Lengths here start at the edge on which a relief valve's poppet closes and run toward its spring. The part must hold that edge, guide the poppet and send 45 L/min out sideways to tank.

The poppet should open at 180 bar under 353 N. It has a 90° cone, a 7.5 mm lip and an 8.95 mm piston from 3.5 to 11.5; its 11 mm flange starts at 13.

A steel housing tube, 12 mm inside, 16 outside, with a 13 mm mouth, ends at 8. It must hold this part against the spring's push. The housing clamps a copper washer on the valve body, and this must seal before anything else touches.

The body's cavity is 16.5 mm wide with its floor at -1.5. Beyond lies a 12 mm bore with pump oil at 250 bar, sealed by a 9.5 × 1.5 O-ring and a 1 mm back-up ring. Yearly need: 3,000.

353 N at 18 MPa asks for 19.6 mm², a 5 mm opening. Its edge meets a hard cone at every closing, so I use 42CrMo4, turned, hardened and ground. Edge, piston bore and spigot are ground in one holding to keep them in line.

The 9 mm bore guides the piston and is ground for 0.05 mm of play. Pressed 0.04 mm oversize into the tube, the spigot is squeezed at about 96 MPa, which closes the bore there by about 0.02 mm. That leaves 0.03 mm, and the piston still slides. Four 4 mm cross holes just past the edge give the oil 50 mm² once the poppet has lifted 1 mm; below that its piston hides a little of them.

A 12.04 mm spigot presses into the tube up to a 14.5 mm collar. Pump thrust of 2.8 kN on that collar gives 87 MPa. The spring pushes the other way, so a 15.5 mm flange also stands 0.5 mm above the cavity's floor: the washer seals first, and the seat can never creep further than that.

The 11.9 mm nose has a groove 3 mm wide. The back-up ring lies on its tank side, where pressure pushes the O-ring.

The part in CadQuery (millimetres):

```python
"""Relief seat."""

import cadquery as cq

NOSE_D = 12
CAVITY_DEPTH = 45.5
HOUSING_END = -36
TUBE_D = 16
SPRING_BORE = 12
RELIEF_SEAT, ORIFICE, PRESS, PLAY = -44, 5, 0.04, 0.1
BACKSTOP_D, BACKSTOP_T, BACKSTOP_GAP, SEAT_WAIST_D = 15.5, 1.2, 0.5, 12.5
SEAT_NOSE, SEAT_END, COLLAR_D, COLLAR_T, OUTLETS = 7.5, 12.5, 14.5, 1.5, (2.5, 4)
DAMPER_BORE = 9
RING_GROOVE_D, RING_GROOVE_W, NOSE_RING, BACK_UP_T = 9.6, 2, -5, 1  # for 9.5 x 1.5 O-rings


def section(corners):
    """Half section of a round piece about Z, from (radius, height) corners."""
    return cq.Workplane("XZ").polyline(corners).close()


def ring(outer, inner, height):
    return cq.Workplane("XY").circle(outer / 2).circle(inner / 2).extrude(height)


NOSE_R, SPIGOT_R, SPIGOT_AT = (NOSE_D - PLAY) / 2, (SPRING_BORE + PRESS) / 2, HOUSING_END - RELIEF_SEAT
BACKSTOP_AT = BACKSTOP_GAP - CAVITY_DEPTH - RELIEF_SEAT
SEAT_WAIST = (BACKSTOP_AT + BACKSTOP_T, SPIGOT_AT - COLLAR_T)
SEAT_NOSE_SIDE = [(NOSE_R - 0.5, -SEAT_NOSE), (NOSE_R, 0.8 - SEAT_NOSE), (NOSE_R, BACKSTOP_AT), (BACKSTOP_D / 2, BACKSTOP_AT)]
SEAT_MIDDLE = [(BACKSTOP_D / 2, SEAT_WAIST[0]), *[(SEAT_WAIST_D / 2, z) for z in SEAT_WAIST], (COLLAR_D / 2, SEAT_WAIST[1])]
SEAT_SPIGOT_SIDE = [(SPIGOT_R - 0.2, SEAT_END), (SPIGOT_R, SEAT_END - 0.4), (SPIGOT_R, SPIGOT_AT), (COLLAR_D / 2, SPIGOT_AT)]
NOSE_GROOVE = (NOSE_RING - RING_GROOVE_W / 2, NOSE_RING + RING_GROOVE_W / 2 + BACK_UP_T)


def ring_groove(start, end):
    return ring(TUBE_D, RING_GROOVE_D, end - start).translate((0, 0, start))


seat = (
    section([(0, -SEAT_NOSE), *SEAT_NOSE_SIDE, *SEAT_MIDDLE, *SEAT_SPIGOT_SIDE[::-1], (0, SEAT_END)])
    .revolve(360, (0, 0, 0), (0, 1, 0))
    .cut(ring_groove(*NOSE_GROOVE))
    .faces(">Z")
    .workplane(origin=(0, 0, SEAT_END))
    .cboreHole(ORIFICE, DAMPER_BORE, SEAT_END)
)
for plane in ("YZ", "XZ"):
    outlet = cq.Workplane(plane, origin=(0, 0, OUTLETS[0])).circle(OUTLETS[1] / 2).extrude(TUBE_D, both=True)
    seat = seat.cut(outlet)

result = seat
```
